- Frame of a 150 mm vernier caliper: fixed jaws, main scale and guide for the slider.
- Datum: x from head end, y from mid-width, z from back.
- Slider guides on y ±8, at +8 through a spring leaf, the gib, which the beam presses back as it goes in; the slider's channel is 3.07 deep with sharp corners.
- Moving outside jaw shuts at x 14.6, z 0 to 2.7, its face from y −19.5 to −48.5.
- Moving inside jaw passes behind the back; its edge is at x 8, y 18.5 to 29.5.
- Vernier: 49 mm long, zero at x 17.5 when shut, reading edge at y −4.6; travels 150.
- Depth rod, 3.6 wide, takes up z 0 to 0.91 along y 0, from x 57 to the tail at x 230.
- End stop behind x 225: two M2 screws from the front at y ±4.5, heads 3 × 1.1, sunk.
- Loads: 10 N at jaw tips; 50 N across the tail, head gripped, without set.
- Measuring faces at least 45 HRC. Coolant; oiled after use.
- 50,000 a year.

The scale must keep its length and the tail must spring back, so the steel is hard before it is graduated. I use spring steel strip at 46 to 48 HRC, which carbide cutters still mill; it is laser cut, milled, ground and engraved. Only the head is then induction hardened, to 52 HRC, and the beam is matt chromed. The tail, a depth face, keeps the strip's hardness, at least 1 HRC above the target of 45; strip at 44 would miss it by 1.

The scale band is 3 mm thick, the jaws and edges 2.7. The tail load gives 50 × 215 / 20.9 = 514 MPa beside the head. Ticks run to 200 mm, because the vernier reaches 199 at full opening.

The rod's groove is 4.2 wide and 1.1 deep, which leaves 0.3 mm at each side. Its round end suits the cutter. Run-outs at the head let the wheel finish the guide edges, and 0.4 mm back chamfers clear the channel's corners. Counterbores 1.3 deep sink the stop screws' heads.

CAD program (FreeCAD, mm):

```python
"""Beam."""

import FreeCAD as App
import Part
from FreeCAD import Vector
from math import radians, tan

BEAM_L, BEAM_W = 230, 16
BEAM_T = 3  # spring steel strip at 46 to 48 HRC, since the tail is a measuring face
BAND_W = 13  # raised band that carries the scale
JAW_T = 2.7  # jaws and beam edges, below the band
UNDERCUT_W, UNDERCUT_DEEP = 2, 0.8  # run-out for the wheel at the head end of each guide edge
BACK_CHAMFER = 0.4  # clears the corners of the slider's channel, and leads the beam in past the gib
GROOVE_X, GROOVE_W, GROOVE_DEEP = 54, 4.2, 1.1  # for the depth rod, in the back
JAW_X, JAW_TIP_Y = 14.6, -48.5
JAW_KNEE, JAW_KNEE_Y, JAW_KNEE_R = 6.2, -45.3, 3
JAW_RELIEF, JAW_RELIEF_Y = 0.6, -19.5
TIP_Y, TIP_ANGLE = -37, 11
TIP_LAND = 0.7  # bevelled on both faces
KNIFE_X, KNIFE_TIP_Y = 8, 29.5
KNIFE_BACK_Y, KNIFE_BACK_R = 22, 22
KNIFE_W = JAW_X - KNIFE_X
KNIFE_RELIEF, KNIFE_Y = 0.4, 18.5
KNIFE_BEVEL_Y, KNIFE_ANGLE = 17.8, 40  # the bevel runs out in the relief
KNIFE_LAND = 0.2
CORNER_R = 0.5  # inner corner at the foot of the inside jaw
ZERO_X, SCALE_L = 17.5, 200
SCALE_TICKS = (4.7, 5.5, 6.6)  # lengths at 1, 5 and 10 mm
TICK_DEEP, TICK_ANGLE = 0.12, 60  # lines 0.13 wide when plated
SLIDER_HALF = 13
STOP_X, STOP_PITCH = 225, 9
STOP_SINK = 3.2
STOP_HOLE, STOP_SINK_DEEP = 2.2, 1.3
EDGE_Y = BEAM_W / 2
STOP_YS = (-STOP_PITCH / 2, STOP_PITCH / 2)


def outside_jaw(side):
    """Corners (x, y, radius) of an outside jaw, from its back round the tip to its relief. side: -1 fixed, 1 moving."""
    return [(JAW_X + side * JAW_KNEE, JAW_KNEE_Y, JAW_KNEE_R), (JAW_X, JAW_TIP_Y, 0), (JAW_X, JAW_RELIEF_Y, 0),
            (JAW_X + side * JAW_RELIEF, JAW_RELIEF_Y + JAW_RELIEF, 0)]


def inside_jaw(side):
    """Corners of an inside jaw, from its back round the tip to the shoulder. side: 1 fixed, -1 moving."""
    relief_x = KNIFE_X + side * KNIFE_RELIEF
    return [(KNIFE_X + side * KNIFE_W, KNIFE_BACK_Y, KNIFE_BACK_R), (KNIFE_X, KNIFE_TIP_Y, 0), (KNIFE_X, KNIFE_Y, 0),
            (relief_x, KNIFE_Y - KNIFE_RELIEF, 0), (relief_x, SLIDER_HALF, CORNER_R)]


UNDERCUTS = [(JAW_X - JAW_RELIEF + UNDERCUT_W / 2, -1), (JAW_X + UNDERCUT_W / 2, 1)]  # x, side of the beam
BEAM_OUTLINE = [(0, -SLIDER_HALF, 0), *outside_jaw(-1), (JAW_X - JAW_RELIEF, -EDGE_Y, 0), (BEAM_L, -EDGE_Y, 0),
                (BEAM_L, EDGE_Y, 0), (JAW_X, EDGE_Y, 0), *inside_jaw(1), (0, SLIDER_HALF, 0)]


def tip_bevels(side, back_z):
    """Bevels of an outside jaw: edge x, side of the metal, y from and to, z of the land, angle (negative on the back)."""
    middle = back_z + JAW_T / 2
    return [(JAW_X, side, JAW_TIP_Y - 1, TIP_Y, middle + face * TIP_LAND / 2, face * TIP_ANGLE) for face in (1, -1)]


BEAM_BEVELS = [*tip_bevels(-1, 0), (KNIFE_X, 1, KNIFE_BEVEL_Y, KNIFE_TIP_Y + 1, KNIFE_LAND, KNIFE_ANGLE)]


def prism(points, direction):
    return Part.Face(Part.makePolygon(points + points[:1])).extrude(direction)


def plate(corners, thickness):
    solid = prism([Vector(x, y, 0) for x, y, _ in corners], Vector(0, 0, thickness))
    for x, y, radius in corners:
        if radius:
            middle = Vector(x, y, thickness / 2)
            edges = [e for e in solid.Edges if e.CenterOfMass.distanceToPoint(middle) < 1e-3]
            solid = solid.makeFillet(radius, edges)
    return solid


def slot(start, end, width, height):
    """A slot along the line between the centres of its round ends."""
    along = (end - start).normalize() * (width / 2)
    across = along.cross(Vector(0, 0, 1))
    wire = Part.Wire([
        Part.LineSegment(start + across, end + across).toShape(),
        Part.Arc(end + across, end + along, end - across).toShape(),
        Part.LineSegment(end - across, start - across).toShape(),
        Part.Arc(start - across, start - along, start + across).toShape(),
    ])
    return Part.Face(wire).extrude(Vector(0, 0, height))


def bevel(x, side, y0, y1, z, angle):
    """The wedge that the wheel takes off a jaw."""
    far_z = z + JAW_X * tan(radians(angle))
    points = [Vector(x, y0, z), Vector(x + side * JAW_X, y0, far_z), Vector(x, y0, far_z)]
    return prism(points, Vector(0, y1 - y0, 0))


def ticks(origin, xs, lengths):
    """V-shaped graduations that run along y from the origin."""
    half = TICK_DEEP * tan(radians(TICK_ANGLE / 2))
    section = [Vector(0, 0, -TICK_DEEP), Vector(2 * half, 0, TICK_DEEP), Vector(-2 * half, 0, TICK_DEEP)]
    cuts = []
    for x, length in zip(xs, lengths):
        start = origin + Vector(x, 0, 0)
        cuts.append(prism([start + p for p in section], Vector(0, length, 0)))
    return cuts


band = Part.makeBox(BEAM_L, BAND_W, BEAM_T, Vector(0, -BAND_W / 2, 0))
beam = plate(BEAM_OUTLINE, JAW_T).fuse(band).removeSplitter()
for x, side in UNDERCUTS:
    y = EDGE_Y - UNDERCUT_DEEP + UNDERCUT_W / 2
    undercut = slot(Vector(x, side * y, 0), Vector(x, side * (y + UNDERCUT_W), 0), UNDERCUT_W, BEAM_T)
    beam = beam.cut(undercut)
beam = beam.removeSplitter()
back_edges = [e for e in beam.Edges if abs(e.CenterOfMass.z) < 1e-3 and e.Length > BEAM_L / 2]
beam = beam.makeChamfer(BACK_CHAMFER, back_edges)
groove = slot(Vector(GROOVE_X + GROOVE_W / 2, 0, 0), Vector(BEAM_L + GROOVE_W, 0, 0), GROOVE_W, GROOVE_DEEP)
beam = beam.cut(groove)
for y in STOP_YS:
    beam = beam.cut(Part.makeCylinder(STOP_HOLE / 2, BEAM_T, Vector(STOP_X, y, 0)))
    beam = beam.cut(Part.makeCylinder(STOP_SINK / 2, STOP_SINK_DEEP, Vector(STOP_X, y, BEAM_T - STOP_SINK_DEEP)))
for sizes in BEAM_BEVELS:
    beam = beam.cut(bevel(*sizes))
marks = range(SCALE_L + 1)
lengths = [SCALE_TICKS[(mm % 5 == 0) + (mm % 10 == 0)] for mm in marks]
beam = beam.cut(ticks(Vector(ZERO_X, -BAND_W / 2, BEAM_T), marks, lengths))

result = beam.removeSplitter()
Part.show(result)
```
